Under the mains compartment of a cabinet power unit, a piece must close the case and anchor the site's supply cable. Depths run from the case's rear plane and widths from its middle. Two side walls, with outer faces at ±220 mm and 360 mm deep, have 14 mm flanges turned inward at their foot. Threaded collars of 4.2 mm diameter rise 1.2 mm from these flanges, at ±213 mm and depths of 14, 110 and 195 mm. Level with the flanges, the rear cover's lip reaches forward to 20.8 mm. The cable enters from either side at a depth of 198 mm and may be pulled with 100 N. The terminals above need about 40 mm of free height for its cores. Yearly need: 2,000.

The floor is a 1.2 mm galvanised steel sheet, 434 mm wide, that lies on the wall flanges. It overlaps each by 11 mm, enough for a row of spot welds, so no screw heads stand under the case.

Its rear edge is at 18 mm. There it covers the rear cover's lip by 2.8 mm and stays ahead of the first pair of collars. The other four collars would hold the sheet up, so 8 × 8 mm notches clear them. Flanges 10 mm high at front and rear stiffen it.

For the cable, two 5.5 mm holes lie 24 mm apart on each side, 150 mm from the middle and centred on the entry. A tie through a pair grips the cable. The pull runs along the cable, so the tie bears on the rims with its narrow edge, about 1.3 mm thick. With 100 N on two hole rims, each loaded over about 1.3 × 1.2 mm, the steel sees some 32 MPa, far below its yield point.

The blank is laser cut and folded twice.

The model, in CadQuery:

```python
"""Floor."""

import cadquery as cq

T = 1.2
HALF = 220
KNOCK_X = 198
LID_SCREW_X = (14, 110, 195)
FLOOR_X = (18, 356)
FLANGE = 10
NOTCH = (8, 16)
ANCHOR_D = 5.5
ANCHOR_PITCH = 24
ANCHOR_Y = 150

LENGTH = FLOOR_X[1] - FLOOR_X[0]
WIDTH = 2 * (HALF - 3)
MID_X = sum(FLOOR_X) / 2
BEND = 1.5 * T  # radius of the sheet's middle line

NOTCHES = [(x, s * (HALF - 3)) for x in LID_SCREW_X[1:] for s in (-1, 1)]
ANCHORS = [(KNOCK_X + sx * ANCHOR_PITCH / 2, sy * ANCHOR_Y) for sy in (-1, 1) for sx in (-1, 1)]

# the space between the flanges
inside = (
    cq.Workplane("XY", origin=(MID_X, 0, T))
    .box(LENGTH - 2 * T, WIDTH + 2, FLANGE, centered=(True, True, False))
    .faces("<Z").edges("|Y").fillet(BEND - T / 2)
)

floor = (
    cq.Workplane("XY", origin=(MID_X, 0, 0))
    .box(LENGTH, WIDTH, FLANGE, centered=(True, True, False))
    .faces("<Z").edges("|Y").fillet(BEND + T / 2)
    .cut(inside)
)

# clear of the walls' collars
notches = cq.Workplane("XY").pushPoints(NOTCHES).rect(*NOTCH).extrude(T)
# a tie through each pair grips the site's mains cable
anchors = cq.Workplane("XY").pushPoints(ANCHORS).circle(ANCHOR_D / 2).extrude(T)

result = floor.cut(notches).cut(anchors)
```
